Three of these carry a drive housing above a valve's mounting plate; that makes 9,000 a year.

Take the plate's top face as zero. The plate is PP, 5 mm thick, may get as warm as 95 °C, and has 5.2 mm holes at 23 mm each way from the valve's axis. The housing's flat underside is at 75.9, with M4 holes tapped 8 deep. Under the plate go a 0.8 mm washer and a 3.2 mm M4 nut; these must come off for service and must not work loose as the plastic creeps.

Between plate and housing a handle 50.8 mm long turns about the valve's axis. The drive's reaction is 1.2 N m, shared by the three, about 15 N sideways on the worst one. The surroundings are splashed and carry some acid fume.

The PP plate is the difficulty: a nut clamped on warm plastic loses its tension. So a 5 mm shank passes through the plate and the washer bears on the shank's end, metal on metal. The shank is 4.96 long, 0.04 less than the plate's thickness, which just nips the plate and takes out the play.

Above it the rod is 6.35 in diameter and 75.9 long between shoulders, which sets the housing's height. At 32.5 mm from the axis it leaves about 4 mm to the handle's tip. The upper M4 end is 7 long, for the 8 mm hole; the lower is 6, enough for washer and nut. Both have a 3 mm relief, 1.5 wide, so the thread runs out before the shoulder.

It is all round, so a bar lathe gives it its whole form. 303 stainless cuts freely and stands splashes, though acid fume will mark it in time.

The part in CadQuery (millimetres):

```python
"""Standoff."""

import cadquery as cq

AXIS_Z = 11.2
SHOULDER = 15.9
PLATE_T = 5
ROD_D = 6.35
STUD_UP = 7
STUD_DOWN = 6
STUD_RELIEF_D = 3
STUD_RELIEF_W = 1.5
SHANK = 5
SHANK_L = PLATE_T - 0.04
UNDERSIDE = 108
PLATE_Z = AXIS_Z + SHOULDER
ROD_L = UNDERSIDE - PLATE_Z - PLATE_T


def revolved(*outline):
    """A round body from its outline of (diameter, z)."""
    return (
        cq.Workplane("XZ")
        .polyline([(d / 2, z) for d, z in outline])
        .close()
        .revolve(360, (0, 0, 0), (0, 1, 0))
    )


def stud(length):
    """An M4 end with its relief: (diameter, distance from the shoulder)."""
    return [
        (STUD_RELIEF_D, 0),
        (STUD_RELIEF_D, STUD_RELIEF_W),
        (4, STUD_RELIEF_W),
        (4, length - 0.5),
        (3, length),
        (0, length),
    ]


result = revolved(
    *[(d, -SHANK_L - s) for d, s in stud(STUD_DOWN)[::-1]],
    (SHANK, -SHANK_L),
    (SHANK, 0),
    (ROD_D, 0),
    (ROD_D, ROD_L),
    *[(d, ROD_L + s) for d, s in stud(STUD_UP)],
)
```
